One end of a conveyor's driven roller has to take the drive and a bearing within very little length. The datum is the end face of the roller's tube, which is 65 mm outside and bored to 62 mm (JS7), 41 mm deep.

An HTD 5M toothed belt, 15 mm wide, runs with its middle 16 mm outside the tube. The ratio asks for 28 teeth. It brings 9 N m at peak. The wide conveyor belt overhangs it at a radius of 32.5 mm, so the drive must stay well below that.

A sealed 6002 bearing, 32 x 9 mm, sits on the 15 mm end of a fixed axle, with its outer face 23 mm outside the tube. Further inside the roller the axle is 28 mm thick. The frame begins at 32 mm. The conveyor belt loads this bearing with 720 N.

At assembly the roller is pushed endwise into the toothed belt, which already hangs in place. 1,000 a year.

Belt and bearing want the same 20 mm of length, so I put the teeth round the bearing. The part is turned from 6061-T6, and its 28 teeth are milled.

The head is 43.4 mm across and 22 mm long. Under the tooth roots, 3.5 mm of metal remains round the 31.98 mm bearing seat. The teeth are 17.5 mm long and run out into a 38.6 mm neck. There is no flange, so the head slides into the waiting belt.

The bearing stands outside the tube, and its load bends the joint: 720 N x 38.5 mm = 28 N m at mid-spigot. So the spigot is 40 mm long, 62.09 mm for a tight press, and cross-drilled for 3 mm pins. The pins also back up the torque. Their holes are drilled together with the tube.

A 34 mm bore clears the axle, and a 54 mm hollow lightens the spigot. Spigot and bearing seat are cut in one chucking, to keep the roller true.

CAD program (FreeCAD, mm):

```python
"""Drive end. The pulley's teeth are cut in its head, over the bearing, and run out in a neck. It has no flange, so it slides into the toothed belt."""

import math
import FreeCAD as App
import Part
from FreeCAD import Vector

LEAD_IN = 0.4
ROLLER_D = 65
TUBE_SEAT_D = 62
RIM_L = 3
SPIGOT_L = 40
SPIGOT_HOLLOW_D = 54
SPIGOT_WEB = 3
ROLLER_PIN_D = 3
ROLLER_PIN_AT = 20
BEARING_D = 32
BEARING_W = 9
BEARING_RELIEF_D = 27
BEARING_LIP = 2
BEARING_SEAT_D, SPIGOT_D = BEARING_D - 0.02, TUBE_SEAT_D + 0.09  # press fits, at the middle of their bands
DRIVE_HOLLOW_D = 34
PITCH = 5
ROLLER_TEETH = 28
PITCH_LINE, TOOTH_DEPTH, TOOTH_ROOT_R, TOOTH_FLARE, TOOTH_TIP_R = 0.572, 2.16, 1.56, 7, 0.48  # HTD 5M
HEAD_L, TEETH_L, NECK_D = 22, 17.5, 38.6


def pitch_radius(teeth):
    return teeth * PITCH / (2 * math.pi)


def tip_radius(teeth):
    return pitch_radius(teeth) - PITCH_LINE


def turned(corners):
    """A solid of revolution about z, from its corners (r, z)."""
    points = [Vector(r, 0, z) for r, z in corners]
    profile = Part.Face(Part.makePolygon(points + points[:1]))
    return profile.revolve(Vector(0, 0, 0), Vector(0, 0, 1), 360)


def roller_end(outside, head, hollow, length=SPIGOT_L):
    """A spigot, pressed into the tube, then these corners (r, z) and the head. The bearing sits at the very tip, in an N6 seat, behind a lip."""
    spigot, seat, tip = SPIGOT_D / 2, BEARING_SEAT_D / 2, RIM_L + HEAD_L
    lip, mouth = tip - BEARING_LIP, tip - BEARING_LIP - BEARING_W - 0.5
    body = turned([
        (0, -length), (spigot - 0.5, -length), (spigot, -length + 0.5), (spigot, 0), (ROLLER_D / 2, 0),
        *outside, (0, outside[-1][1]),
    ])
    inside = turned([
        (0, tip), (BEARING_RELIEF_D / 2, tip), (BEARING_RELIEF_D / 2, lip), (seat, lip),
        (seat, mouth + LEAD_IN), (seat + LEAD_IN, mouth), (hollow / 2, mouth),
        (hollow / 2, -SPIGOT_WEB), (SPIGOT_HOLLOW_D / 2, -SPIGOT_WEB), (SPIGOT_HOLLOW_D / 2, -length), (0, -length),
    ])
    pin = Part.makeCylinder(ROLLER_PIN_D / 2, ROLLER_D, Vector(-ROLLER_D / 2, 0, -ROLLER_PIN_AT), Vector(1, 0, 0))
    return body.fuse(head).cut(inside).cut(pin).removeSplitter()


def pulley_section(teeth):
    """HTD 5M: round roots, flared flanks and rounded tips. One gap lies on x."""
    tip = tip_radius(teeth)
    flare = math.radians(TOOTH_FLARE)
    along = Vector(math.cos(flare), math.sin(flare), 0)
    across = Vector(-math.sin(flare), math.cos(flare), 0)

    root = Vector(tip - TOOTH_DEPTH + TOOTH_ROOT_R, 0, 0)
    root_end = root + across * TOOTH_ROOT_R

    # the tip's round touches the flank and the tip circle
    offset = root.dot(across) + TOOTH_ROOT_R + TOOTH_TIP_R
    centre = across * offset + along * math.sqrt((tip - TOOTH_TIP_R) ** 2 - offset ** 2)
    outward = centre * (1 / centre.Length)
    middle = outward - across
    flank_end = centre - across * TOOTH_TIP_R
    round_middle = centre + middle * (TOOTH_TIP_R / middle.Length)
    round_end = outward * tip

    def below(p):
        return Vector(p.x, -p.y, 0)

    step = 2 * math.pi / teeth
    next_angle = step - math.atan2(round_end.y, round_end.x)
    next_start = Vector(tip * math.cos(next_angle), tip * math.sin(next_angle), 0)
    tip_middle = Vector(tip * math.cos(step / 2), tip * math.sin(step / 2), 0)

    tooth = [
        Part.Arc(below(round_end), below(round_middle), below(flank_end)).toShape(),
        Part.LineSegment(below(flank_end), below(root_end)).toShape(),
        Part.Arc(below(root_end), root - Vector(TOOTH_ROOT_R, 0, 0), root_end).toShape(),
        Part.LineSegment(root_end, flank_end).toShape(),
        Part.Arc(flank_end, round_middle, round_end).toShape(),
        Part.Arc(round_end, tip_middle, next_start).toShape(),
    ]
    edges = [e.rotated(Vector(0, 0, 0), Vector(0, 0, 1), i * 360 / teeth) for i in range(teeth) for e in tooth]
    return Part.Face(Part.Wire(edges))


def toothed_head():
    """The pulley's teeth, with a 0.5 chamfer round the tip."""
    head = pulley_section(ROLLER_TEETH).extrude(Vector(0, 0, TEETH_L))
    head.translate(Vector(0, 0, RIM_L + HEAD_L - TEETH_L))
    rim = tip_radius(ROLLER_TEETH) - 0.5
    return head.common(Part.makeCone(rim + HEAD_L, rim - 1, HEAD_L + 1, Vector(0, 0, RIM_L)))


neck = [(ROLLER_D / 2, RIM_L), (NECK_D / 2, RIM_L), (NECK_D / 2, RIM_L + HEAD_L - TEETH_L)]
result = roller_end(neck, toothed_head(), DRIVE_HOLLOW_D)
Part.show(result)
```
